- Encloses the cable plugs that stand out under a robot's shoulder motor. It closes the slot in the underside of the motor's hood.
- Datum: the motor's axis, with lengths from the hood's open end.
- The hood is 2 mm sheet steel, 204 mm long. Its flat underside lies 56 mm from the axis and is 88 mm wide, with a slot 52 mm wide. A flat cap closes its far end.
- Two plugs, 24 mm wide and 32 mm long, reach 64 mm from the axis. They are centred 73 and 153 mm along.
- A 7 mm cable has to pass beside the first plug to reach the second; an 11 mm cable ends at the first.
- The deck lies 142 mm below the axis.
- No load but knocks. 300 a year.

This is a plain channel, so I cut it from 2 mm DC01, the same sheet as the hood, and bend it twice. It is welded to the hood's underside, and the whole hood is powder-coated afterwards.

Outside it is 60 mm wide, which sits on the 88 mm flat with room for a weld along each edge. Inside it is 56 mm. A 24 mm plug in the middle leaves 16 mm on each side, enough for the 7 mm cable to pass.

It is 20 mm high. Its floor then lies 74 mm from the motor's axis, 10 mm beyond the plugs. The length is the hood's own 204 mm, so one flat cap closes both. The bends have an inside radius of 2 mm, one sheet thickness.

CAD program (CadQuery, mm):

```python
"""Hood trough. y = 0 is the hood's underside, 56 mm below the motor's axis, and y points down; z runs from the hood's open end."""

import cadquery as cq

HOOD_L = 204
TROUGH_W = 60
TROUGH_H = 20
THIN = 2

inside = (
    cq.Workplane("XY")
    .box(TROUGH_W - 2 * THIN, TROUGH_H - THIN, HOOD_L, centered=(True, False, False))
    .edges("|Z and >Y")
    .fillet(THIN)
)

trough = (
    cq.Workplane("XY")
    .box(TROUGH_W, TROUGH_H, HOOD_L, centered=(True, False, False))
    .edges("|Z and >Y")
    .fillet(2 * THIN)
    .cut(inside)
)

result = trough
```
